- A reducer hangs on a cart's axle. A pair of these ties it to the frame so that it cannot turn with the shaft, and keeps it in place sideways.
- Datum: the line between two M16 bolts, 165 mm apart and parallel.
- One bolt passes through an ear on the reducer, 25.4 mm thick and 48 mm wide. The other passes through a frame lug, also 25.4 mm thick. One link lies on each side of both.
- Load: 5.4 kN for the pair, pull and push, reversing each time the cart changes direction. No rattle is allowed.
- Fitted by hand through a deck hatch. Dusty.
- Needed: 120 a year.

With the load reversing, any play in the holes would hammer. So the link is a flat bar that the bolts clamp hard against ear and lug, not a rod with pivots. An M16 bolt tightened to about 70 kN holds 7 kN at each face even at 0.1 friction; each link carries 2.7 kN.

It is laser cut from 12.7 mm S355, 44 mm wide with round ends. Across a hole 349 mm² remain, or 8 MPa. The thickness serves sideways stiffness: two flat bars, 25.4 mm apart and clamped at both ends, resist the reducer's drift along the shaft.

The holes are 16.5 mm. They are drilled in a jig, since both links must match to share the load. The part is symmetrical and cannot be fitted the wrong way round.

The part in build123d (millimetres):

```python
"""Torque link. Its bolts clamp it to ear and lug, so that it has no play when the torque reverses."""

from build123d import *

THIN = 12.7
LINK_L = 165
LINK_R = 22
LINK_HOLE = 16.5


def mirrored(*corners):
    """Corners of a right half, followed by those of the left half."""
    return [*corners, *[(-c[0], *c[1:]) for c in reversed(corners)]]


def holes(places, d):
    """Through holes along z."""
    with Locations(*places):
        Hole(d / 2)


with BuildPart() as link:
    with BuildSketch():
        SlotCenterToCenter(LINK_L, 2 * LINK_R)
    extrude(amount=THIN)
    holes(mirrored((LINK_L / 2, 0)), LINK_HOLE)

result = link.part
```
